Design the base that carries all the gear in a sealed control box and leads its heat into the box's steel floor. The floor is 357 x 350 inside. Four M8 studs, 20 long, come up through a 1 mm washer and the 1.5 mm floor on a 280 square; nuts clamp the base to them.

Gear, with the pitch of its M4 holes; feet are 4 thick and screws 10 long:
- two motor drivers, 90 x 150, 70 x 162; these make most of the heat
- contactor 68, main fuse 108, minus terminal 46, converter 76, receiver 56, control fuse 48
- circuit board, 110 x 66, on M3 spacers, 100 x 56

Motor cables enter at both ends of the rear wall. The gear is wired on the bench and dropped in whole through a 320 mm square opening. 100 a year.

Heat and threads both ask for thickness. I take 8 mm aluminium 5052: it spreads the drivers' heat over the whole floor, and a 10 mm screw through a 4 mm foot gets 6 mm of thread, so nothing needs a nut underneath. It also fits the studs: washer, floor, plate and a nut of about 7 mm use some 17 of their 20.

The plate is 310 square, which clears the box's bends and lets it drop in with the gear already wired. It weighs about 2 kg.

The drivers stand left and right, 108 off centre and towards the rear, near their cables. Fuse, minus terminal and contactor share the lane between them, so the heavy leads stay short. Board, receiver, control fuse and converter take the front. The plate is laser-cut, with twenty M4 and four M3 threads and four 9 mm stud holes. It stays unpainted for contact.

The part in CadQuery (millimetres):

```python
"""Gear plate."""

import cadquery as cq

ENDS = (-1, 1)
CLEAR = {3: 3.4, 4: 4.5, 5: 5.5, 6: 6.6, 8: 9, 10: 11, 12: 13.5}  # clearance holes by screw size
POLE_X = 30
MOUNT_AT = 140
MOUNTS = [(x * MOUNT_AT, y * MOUNT_AT) for y in ENDS for x in ENDS]
BASE = 310
BASE_T = 8
GEAR = {  # body's width, length and height; its M4 holes; its places on the plate
    "driver": ((90, 150, 42), [(x, y) for x in (-35, 35) for y in (-81, 81)], [(-108, -35), (108, -35)]),
    "contactor": ((56, 56, 55), [(0, -34), (0, 34)], [(28, 20)]),
    "fuse": ((34, 96, 28), [(0, -54), (0, 54)], [(-POLE_X, -75)]),
    "minus": ((34, 34, 28), [(0, -23), (0, 23)], [(POLE_X, -108)]),
    "converter": ((64, 58, 32), [(-38, 0), (38, 0)], [(100, 95)]),
    "receiver": ((28, 44, 15), [(0, -28), (0, 28)], [(-5, 110)]),
    "control fuse": ((18, 36, 22), [(0, -24), (0, 24)], [(36, 100)]),
}
GEAR_SCREWS = [(x + u, y + v) for _, holes, places in GEAR.values() for x, y in places for u, v in holes]
BOARD_W = 110
BOARD_L = 66
BOARD_AT = (-92, 95)
BOARD_HOLES = [(x * (BOARD_W / 2 - 5), y * (BOARD_L / 2 - 5)) for x in ENDS for y in ENDS]
SPACERS = [(BOARD_AT[0] + x, BOARD_AT[1] + y) for x, y in BOARD_HOLES]

plate = (
    cq.Workplane("XY")
    .box(BASE, BASE, BASE_T, centered=(True, True, False))
    .edges("|Z")
    .fillet(8)
    .faces(">Z")
    .workplane(origin=(0, 0, BASE_T))
    .pushPoints(MOUNTS)
    .hole(CLEAR[8])
    .pushPoints(GEAR_SCREWS)
    .hole(4)  # M4
    .pushPoints(SPACERS)
    .hole(3)  # M3
)

result = plate
```
